- Sits inside a U-shaped spring contact and takes the M5 screw that clamps the contact to its conductor.
- Datum: the inner floor of the contact, on the screw's axis.
- The contact is 20 mm long, open at both ends and 12.8 mm wide between its legs. Its floor is flat for 8.4 mm of that width. Two spring leaves hang down to 8 mm above the floor, and legs and leaves must move freely.
- The screw comes from behind and reaches 6.95 mm above the floor. No spanner can reach in to hold this part.
- On some contacts a plastic guard snaps on. Its barbs, 3 mm wide, reach 0.5 mm past each end of the contact, from 2.9 to 5.0 mm above the floor.
- Pulling the meter loads each contact with 190 / 4 = 48 N, on top of the screw's clamping force.
- Damp air, with tinned bronze alongside.
- 80,000 a year.

An ordinary nut would offer the guard nothing to hook into, so this is a small bar, 9 x 20 x 7 mm.

- **Length, 20 mm:** it ends flush with the contact, where the barbs can reach it. It is also longer than the 12.8 mm between the legs, so it can't spin as the screw is driven. Until it is clamped it can still swing about 11°, when its corners meet the legs, and that takes the catches 2 mm off the barbs. The barbs' tops lie 1.5 mm above the middle of the round catches, which leaves them only √(2.25² - 1.5²) - 1.5 = 0.18 mm of play each way. So a fork holds it square while the screw is tightened. The fork's tines close on the contact's open ends, and each has a nose 3.2 mm wide that enters a catch at the barbs' height. That leaves √(2.25² - 1.5²) - 1.6 = 0.08 mm each way, which is under 0.5° of swing, and keeps the plate off the legs.
- **Width, 9 mm:** this covers the flat floor, laps 0.3 mm onto each bend and leaves 1.9 mm to each leg.
- **Height, 7 mm:** it gives 7 / 0.8 = 8.75 turns of thread, and the screw ends just inside. The leaves stay 1 mm above.

Each end has a blind catch, 4.5 mm across and 1.5 mm deep, at mid-height. A round catch needs only a drill, and the 3 mm barb fits in it. All the plates have catches, since the fork needs them too, so there is one part to stock.

Brass C360 cuts and taps quickly and doesn't rust. The plates are sawn from flat bar, drilled and tapped in a jig, then tinned to match the contact.

The model, in build123d:

```python
"""Nut plate."""

from build123d import *

JAW_L = 20
NUT = (9, JAW_L, 7)
CATCH_HOLE = 4.5
CATCH_DEEP = 1.5
UP = (Align.CENTER, Align.CENTER, Align.MIN)


def front(x, height, depth=0):
    """A place with its z axis toward -Y; depth counts toward -Y."""
    return Location((x, -depth, height), (90, 0, 0))


def rear(x, height, depth=0):
    """A place with its z axis toward +Y; depth counts toward -Y."""
    return Location((x, -depth, height), (-90, 0, 0))


_, length, height = NUT
with BuildPart() as plate:
    Box(*NUT, align=UP)
    Hole(5 / 2)
    with Locations(front(0, height / 2, length / 2), rear(0, height / 2, -length / 2)):  # for the guard's barbs and the assembly fork
        Hole(CATCH_HOLE / 2, CATCH_DEEP)

result = plate.part
```
